Closes the open side of a robot's forearm against dust and splashes.

- Datum: the forearm's roll axis is x; the open side looks toward +y.
- Sealing faces on the forearm: y = 19.5 from x = 211 to 425.5, then a step down to y = −40.5, on to x = 509. At the root, the end wall at x = 211 is a sealing face too; it rises to y = 46.
- M4 threads in them: x = 226 and 365 on the upper face, x = 503 on the lower, each at z = ±44.
- Foam seal on these faces: 3.5 mm free, to be pressed to 2.5 mm and no further.
- Inside, a bridge reaches y = 41.
- A 55 mm tube ends at x = 426.5. The rubber ring on it needs a flat wall at x = 428, 65 mm across. Hoses up to 48 mm thick leave the tube there.
- Beyond x = 431, stay below y = −35.
- It carries no arm loads, but rides far out, so weight counts.
- Quantity: 1,500 a year.

This is a light, stepped shell with one flat wall across it. Investment casting in A356 gives 3 mm walls, rails and bosses in one piece, and leaves only drilling and one bore.

The roof's inside lies at y = 43, 2 mm clear of the bridge. The wall from x = 428 to 431 gives the rubber ring its sealing face. Its 50 mm hole lets the hoses out. On a sharp edge, or one with only a 0.5 mm chamfer, the hoses would chafe as the wrist bends them, so the hole's outer edge is rounded to a 2 mm radius and its inner one to 0.5 mm.

The side rails are nearly 6 mm wide, to press the foam evenly. Under each of the six screws a 7 mm pad stands 2.5 mm proud and meets the forearm metal to metal. On the upper and lower faces the foam is therefore squeezed by 1.0 of 3.5 mm, 29 %, however hard the screws are tightened. The upper screws sit in counterbored bosses. At the root, a rib presses the seal and a thin lip hides it. The pads don't set the foam's thickness there or at the step: the M4 screws' 4.5 mm holes let the cover slide 0.25 mm either way, so it could end anywhere from 2.25 to 2.75 mm. While the screws are tightened, the cover must be held against a 0.5 mm feeler between lip and end wall, which leaves 2.5 mm for the foam at both places.

Past the wall the cover is a flat 3 mm panel with its top at y = −35, which leaves the hoses their room. Only the 3 mm fillet at the foot of the wall breaks the limit there: it rises to y = −32 at x = 431 and runs out at x = 434. It stays 5 mm below the hole's rounded edge, but whoever set the limit must agree to it before the cover is made.

The part in OpenSCAD (millimetres):

```openscad
// Forearm cover.

$fn = 96;
eps = 0.01;

DRAFT = tan(1.2);
CLEAR_4 = 4.5;  // clearance hole of an M4 screw
ROOT_X = [198, 211];
LID_X = 431;
PANEL_END = 509;
WRIST_X = 532;
FOREARM_HALF = 49;
FOREARM_PARTING = -40;
FOREARM_FAR = -109;
FOREARM_CORNER = 16;
LID_Y = 22;
LID_TOP = 46;
LID_FLAT = 25;
BEAM_Y = -35;
COVER_T = 3;
LID_SCREWS = [226, 365];
LID_SCREW_Z = 44;
FOAM_T = 3.5;
FOAM_GAP = 2.5;
FOAM_W = 7;
LID_PAD_D = 7;
LID_BOSS_R = 7.5;
LID_LIP = 1.5;
SEAT_Y = LID_Y - FOAM_GAP;
LOW_SEAT_Y = BEAM_Y - COVER_T - FOAM_GAP;
LID_HOLES = [for (x = LID_SCREWS, s = [-1, 1]) [x, SEAT_Y, s * LID_SCREW_Z]];
PANEL_HOLES = [for (s = [-1, 1]) [PANEL_END - 6, LOW_SEAT_Y, s * LID_SCREW_Z]];
LINER_INSIDE = 50;
LID_GRIP = COVER_T + FOAM_GAP;
LID_SINK = [8.5, 9];  // counterbore above the seat: diameter, height
LINER_ROUNDS = [2, 0.5];  // radii of the bore's outer and inner edges, rounded so that the hoses don't chafe


// A whole outline from the half that lies above its first axis.
function mirrored(half) =
    concat(half, [for (i = [len(half) - 1 : -1 : 0]) [half[i][0], -half[i][1], half[i][2]]]);

function unit(v) = v / norm(v);

// The points of one corner, rounded by r.
function bend(before, here, after, r) =
    r == 0 ? [here] :
    let (
        d = unit(here - before),
        e = unit(after - here),
        turn = atan2(d[0] * e[1] - d[1] * e[0], d * e),
        side = sign(turn),
        normal = [-d[1], d[0]] * side,
        centre = here - d * r * tan(abs(turn) / 2) + normal * r,
        start = atan2(-normal[1], -normal[0]),
        n = max(2, ceil($fn * abs(turn) / 360))
    )
    [for (i = [0 : n]) centre + r * [cos(start + turn * i / n), sin(start + turn * i / n)]];

// An outline through corners [u, v, radius].
function outline(corners) =
    let (n = len(corners), p = [for (c = corners) [c[0], c[1]]])
    [for (i = [0 : n - 1])
        each bend(p[(i + n - 1) % n], p[i], p[(i + 1) % n], corners[i][2])];

// The half width z at the parting, drafted to height y.
function drafted(y, z) = z - abs(y - FOREARM_PARTING) * DRAFT;


// A section in y and z, extruded between two x.
module along_x(start, end) {
    translate([start, 0, 0])
        rotate([90, 0, 90])
            linear_extrude(end - start)
                children();
}

// A cast boss that widens along y from its top face.
module boss(top, d, height, draft = 3 * DRAFT, over = 0) {
    translate(top)
        rotate([-90, 0, 0])
            cylinder(r1 = d / 2, r2 = d / 2 + draft * height, h = height + over);
}

module forearm_section(less = 0) {
    half = [
        [LID_TOP, drafted(LID_TOP, LID_FLAT + 2), 4 + less],
        [LID_Y + 3, drafted(LID_Y + 3, FOREARM_HALF), 3 + less],
        [FOREARM_PARTING, FOREARM_HALF, 0],
        [FOREARM_FAR, drafted(FOREARM_FAR, FOREARM_HALF), FOREARM_CORNER + less]
    ];
    offset(delta = -less)
        polygon(outline(mirrored(half)));
}

// The cover's outline, or one so much smaller, between two x.
module cover_prism(start, end, less = 0) {
    along_x(start, end)
        forearm_section(less);
}

module forearm_cover_skin() {
    plan = [
        [ROOT_X[1] + 0.5, LID_Y, 0],
        [LID_X - COVER_T, LID_Y, 0],
        [LID_X - COVER_T, BEAM_Y - COVER_T, FOAM_T - FOAM_GAP],
        [PANEL_END, BEAM_Y - COVER_T, 0],
        [PANEL_END, BEAM_Y, 0],
        [LID_X, BEAM_Y, 3],
        [LID_X, 60, 0],
        [ROOT_X[1] + 0.5, 60, 0]
    ];
    intersection() {
        cover_prism(ROOT_X[0], WRIST_X);
        linear_extrude(120, center = true)
            polygon(outline(plan));
    }
    for (p = concat(LID_HOLES, PANEL_HOLES))
        boss(p, LID_PAD_D, FOAM_GAP, over = eps);
}

// The hollow between the screws' bosses, behind a rib at the root. The rib presses the gasket, and a lip hides it.
module forearm_cover_room() {
    rail = FOREARM_HALF - FOAM_W;
    rib = ROOT_X[1] + FOAM_GAP;
    section = mirrored([
        [LID_TOP - COVER_T, LID_FLAT - 1, 3],
        [LID_Y + 3.5, rail, 3],
        [LID_Y - 1, rail, 0]
    ]);
    difference() {
        along_x(rib + COVER_T, LID_X - COVER_T)
            polygon(outline(section));
        for (p = LID_HOLES)
            boss(p, 2 * LID_BOSS_R, 20, draft = 0);
    }
    cover_prism(rib - eps, rib + COVER_T + eps, FOAM_W);
    cover_prism(ROOT_X[1], rib, LID_LIP);

    // the rib's lead-in
    slope = rib + FOAM_T - FOAM_GAP + LID_Y;  // x + y on its face
    low = LID_Y - 2;
    intersection() {
        cover_prism(rib - eps, rib + COVER_T, LID_LIP);
        linear_extrude(120, center = true)
            polygon([[rib - eps, low], [slope - low, low], [rib - eps, slope - rib + eps]]);
    }
}

// The liner's bore through the end wall, with both edges rounded.
module liner_bore() {
    r = LINER_INSIDE / 2;
    outer = LINER_ROUNDS[0];
    inner = LINER_ROUNDS[1];
    back = LID_X - COVER_T;
    step = 90 / 24;
    rotate([0, 90, 0])
        rotate_extrude()
            polygon(concat(
                [[0, back - eps], [r + inner, back - eps]],
                [for (i = [24 : -1 : 0])
                    [r + inner - inner * cos(i * step), back + inner - inner * sin(i * step)]],
                [for (i = [0 : 24])
                    [r + outer - outer * cos(i * step), LID_X - outer + outer * sin(i * step)]],
                [[r + outer, LID_X + eps], [0, LID_X + eps]]
            ));
}

// Clearance holes from the pads up to the screw seats.
module bolts() {
    for (p = concat(LID_HOLES, PANEL_HOLES))
        translate(p - [0, eps, 0])
            rotate([-90, 0, 0])
                cylinder(d = CLEAR_4, h = LID_GRIP + 2 * eps);
    for (p = LID_HOLES)
        translate(p + [0, LID_GRIP, 0])
            rotate([-90, 0, 0])
                cylinder(d = LID_SINK[0], h = LID_SINK[1]);
}

difference() {
    forearm_cover_skin();
    forearm_cover_room();
    liner_bore();
    bolts();
}
```
